Two power wires of 5.5 mm and three leads of 3 mm run through the carbon tail tube of an unmanned aircraft, and they must not rub on its wall as the aircraft vibrates. The tube has a 57 mm bore and a 1.5 mm wall, and the support sits 200 mm from its open rear end, through which it is fitted. There the wires lie up to 15 mm to each side of the tube's axis and can swing up to 21 mm above and below it, and they must still slide lengthwise so that a controller can be drawn out; for that the power wires have about 30 mm of slack in the 435 mm between the support and their plug ahead of it; the support stays in place for the aircraft's life, and 60 are made a year.

Wires that have to slide need a plain ring and no clamp. I make a disc 56.7 mm across and 10 mm wide, which goes down the 57 mm bore with a little play, and chamfer its rims by 0.6 mm so that it does not catch on the way in.

Its window is 36 mm wide and 42 mm high, with 14 mm corners, to suit the room that the wires take. That leaves about 10 mm of material at the sides and 7 mm above and below. One of the thicker sides takes a heat-set M3 insert, so a single screw through the tube's wall holds the guide.

Silicone tears easily where it slides over a square edge, so I round both of the window's rims by 2 mm. Between them 6 mm of the ring's width stays straight.

One ring does not keep the wires off the wall all along the tube. With 30 mm of slack in 435 mm, a limp wire can sag by √(3 × 435 × 30 / 8) = 70 mm, and the wall is only 28.5 mm from the axis. I therefore ask the wiring's designer for a braided polyester sleeve on each wire and lead, from the plug to just beyond the tube's open end, which takes 0.7 m on the power wires, and held at both ends by shrink tube. It makes them about 1 mm thicker: side by side they take 2 × 6.5 + 3 × 4 = 25 mm, and still slide through the 36 mm window.

Sintered PA12 suits it: nylon is kind to silicone wire, insulates it from the carbon, and needs no tool for sixty pieces.

The part in CadQuery (millimetres):

```python
"""Wire guide. Keeps the heavy wires off the tail tube's wall where it sits; drawn in the frame TAIL.

z runs aft along the tube's axis, y points down, and the tube's open rear end lies at z = 1062.
"""

import cadquery as cq

PLAY = 0.3  # across a sintered or laser-cut seat; one that is bonded fills with glue
TAIL_TUBE_BORE = 57
WIRE_GUIDE_Y, WIRE_GUIDE_W = 862, 10
INSERTS = {3: 5, 6: 8}


def insert_hole(body, d, face, below=3):
    """For a heat-set insert whose face lies at x = `face`, sunk towards +x."""
    return body.cut(
        cq.Workplane("YZ", origin=(face - 3, 0, WIRE_GUIDE_Y))
        .circle((d + 1) / 2)
        .extrude(3 + INSERTS[d] + below)
    )


y0, y1 = (WIRE_GUIDE_Y + end * WIRE_GUIDE_W / 2 for end in (-1, 1))

window = (
    cq.Workplane("XY", origin=(0, 0, y0))
    .rect(36, 42)
    .extrude(WIRE_GUIDE_W)
    .edges("|Z")
    .fillet(14)
)

guide = (
    cq.Workplane("XY", origin=(0, 0, y0))
    .circle((TAIL_TUBE_BORE - PLAY) / 2)
    .extrude(WIRE_GUIDE_W)
    .faces("|Z")
    .edges()
    .chamfer(0.6)
    .cut(window)
)

# The wires slide over the window's rims
guide = (
    guide.faces("|Z")
    .edges(cq.selectors.BoxSelector((-19, -22, y0 - 1), (19, 22, y1 + 1), boundingbox=True))
    .fillet(2)
)
guide = insert_hole(guide, 3, -(TAIL_TUBE_BORE - PLAY) / 2)

result = guide
```
